This shaft turns a heavy tank lid through 100 degrees. All positions are from its driven end.

- Gearmotor: hollow shaft with a 50 mm bore and a standard keyway, from 3 to 143 mm.
- Lid: two side plates, each 12 mm thick with a 50.2 mm hole, starting at 200 and 1,568 mm. They turn with the shaft.
- Far bearing: a plain plastic bush, bore 50.06 mm, from 1,674 mm to its flange's outer face at 1,724 mm. The shaft must keep the bush from creeping outward.

The gearmotor gives 1,500 N m, and the lid weighs about 1.9 kN. The lid and shaft are lifted out together for repair. Steam and wash water reach the bearing. The line takes twelve, which makes 120 a year.

Every neighbour takes a 50 mm shaft, so one plain diameter runs from end to end. It is bright 304 bar, sawn to 1,760 mm and ground to 49.96 mm. That gives 0.10 mm of running clearance in the bush and lets the shaft slide through both lid plates before they are welded to it.

The keyway is the weakest place. It is 14 mm wide and 5.5 mm deep, so I count only a 44.5 mm core: 1,500 N m gives 87 MPa of shear, against about 120 MPa for annealed 304. The slot is 125 mm long, from 10.5 to 135.5 mm, and stays inside the hollow shaft. The key is 9 mm high, so I count only the 3.5 mm that stands out of the shaft: on its straight length it presses with 60,000 N / (111 x 3.5) = 154 MPa, against about 205 MPa at which annealed 304 yields.

A 6 mm cross hole at 1,729 mm takes a spring pin just outside the bush's flange. No torque passes there, so the hole costs no strength.

The model, in CadQuery:

```python
"""Hinge shaft."""

import cadquery as cq

KEY = {25: (8, 7, 4, 3.3), 35: (10, 8, 5, 3.3), 40: (12, 8, 5, 3.3), 50: (14, 9, 5.5, 3.8)}  # DIN 6885: width, height, depth in shaft, in hub
SLIP = 0.04
LEAD_IN = 0.5
SPRING_PIN = 6
TANK_CABINET = (800, 1450, 1555, 1495, 220, 2)
TANK_L = 2250
CABINET_W = TANK_CABINET[0]
GABLE_T = 12
HINGE_D = 50
HINGE_FROM = 640
HINGE_TO = 2400
HOUSING_L = 85
HINGE_PAD = (90, 265, 15)
LID_DRIVE = (210, 240, 140)
DRIVE_PLATE = (230, 1250, 15)
HINGE_KEY_L = 125
LID_DRIVE_X = CABINET_W - TANK_CABINET[5] - DRIVE_PLATE[2]


def turned_section(profile):
    """Half a section about z, from (diameter, z) corners."""
    return cq.Workplane("XZ").polyline([(d / 2, z) for d, z in profile]).close()


def key_seat(shaft, z):
    """The floor of a keyway on the +x side of a shaft along z."""
    return cq.Plane(origin=(shaft / 2 - KEY[shaft][2], 0, z), xDir=(0, 0, 1), normal=(1, 0, 0))


def shaft_profile(d, z0, z1):
    return [(0, z0), (d - 2 * LEAD_IN, z0), (d - SLIP, z0 + 2 * LEAD_IN), (d - SLIP, z1 - 2 * LEAD_IN), (d - 2 * LEAD_IN, z1), (0, z1)]


HOUSING_X = TANK_L + HINGE_PAD[2] + GABLE_T
HINGE_PIN = HOUSING_X + HOUSING_L + 7  # a cross pin keeps the bush in
HINGE_L, HINGE_KEY = HINGE_TO - HINGE_FROM, LID_DRIVE_X - LID_DRIVE[2] / 2 - HINGE_FROM

shaft = turned_section(shaft_profile(HINGE_D, 0, HINGE_L)).revolve(360, (0, 0, 0), (0, 1, 0))
keyway = cq.Workplane(key_seat(HINGE_D, HINGE_KEY)).slot2D(HINGE_KEY_L, KEY[HINGE_D][0]).extrude(HINGE_D)
pin_hole = (
    cq.Workplane("YZ", origin=(-HINGE_D / 2, 0, HINGE_PIN - HINGE_FROM))
    .circle(SPRING_PIN / 2)
    .extrude(HINGE_D)
)

result = shaft.cut(keyway).cut(pin_hole)
```
